Please draw the seal for the loader port in the dryer's lid. The port is a 120 mm square opening with 8 mm corner radii, in flat stainless sheet 1.52 mm thick. On top comes either a blanking plate of the same thickness or the flange of a customer's loader. Both are 160 mm square and are held by four M5 screws on a 140 mm square, all centred on the port.

The joint has to keep warm, moist air and resin dust in. The pressure there is slight, but the air can reach 140 °C. Customers take the plate off to fit a loader, so the seal has to bear being clamped again. With only four screws in thin sheet, it must seal without much force. Nothing may project into the opening, where pellets fall. We build 800 dryers a year with one port each.

Two thin, flat sheets with screws 140 mm apart will not close tightly on a hard gasket, so this one has to be soft and follow them. Soft closed-cell silicone sponge does that, stands 140 °C and recovers when the plate is exchanged for a loader. Solid silicone won't do: even at 40 Shore A, a squeeze of a fifth takes about 0.4 MPa, or over 4 kN on the band's 11 100 mm². The sheets would gape between the screws, and the rubber would bulge into the opening.

It is drawn 2 mm thick, and that is too thin. Tightened to 1.6 mm it is squeezed by a fifth. In the sponge that takes about 0.02 MPa, or some 220 N in all and 55 N a screw. On the 20 mm band that is 0.4 N per millimetre of side. Even if half the plate, 80 mm wide, is counted as a beam on the 140 mm between two screws, it bows by 0.43 mm, and the lid's sheet bows too. As they bow the pressure falls, but in the middle of each side less than 0.1 mm of squeeze is left, too little to take up small waves in the sheet.

It must become 5 mm thick, tightened to 3.5 mm at the screws and no further. That takes about 0.03 MPa there, or at most 330 N in all. If this pressure held all along, the two sheets would bow by 2 × 0.65 = 1.3 mm, still less than the squeeze of 1.5 mm. As it falls where they bow, they bow by about 1 mm, and the middle stays squeezed by some 0.5 mm.

The outline follows the 160 mm flange, and the opening follows the port, with the same 8 mm corners, so there is no ledge for pellets. That leaves a band 20 mm wide all round. The four 5.5 mm holes lie within the band's corners, with 7 mm of rubber between each hole and the nearest outside edges.

It is a flat shape, so a steel-rule die cuts outline, opening and holes from sheet in one stroke. At 800 a year a moulding tool would bring nothing.

The model, in OpenSCAD:

```openscad
// Loader gasket.

$fn = 96;

CLEAR_5 = 5.5;  // clearance hole
LOADER_PORT = 120;
LOADER_PORT_CORNER = 8;
LOADER_PLATE = 160;
LOADER_CORNER = 6;
LOADER_SCREWS = 140;
GASKET_T = 2;  // as drawn; must become 5
eps = 0.01;

module oblong(w, h, r) {
    offset(r = r)
        square([w - 2 * r, h - 2 * r], center = true);
}

module corners(w, h) {
    for (i = [-1, 1], j = [-1, 1])
        translate([i * w / 2, j * h / 2])
            children();
}

difference() {
    linear_extrude(GASKET_T)
        oblong(LOADER_PLATE, LOADER_PLATE, LOADER_CORNER);
    translate([0, 0, -eps])
        linear_extrude(GASKET_T + 2 * eps)
            oblong(LOADER_PORT, LOADER_PORT, LOADER_PORT_CORNER);
    corners(LOADER_SCREWS, LOADER_SCREWS)
        translate([0, 0, -eps])
            cylinder(d = CLEAR_5, h = GASKET_T + 2 * eps);
}
```
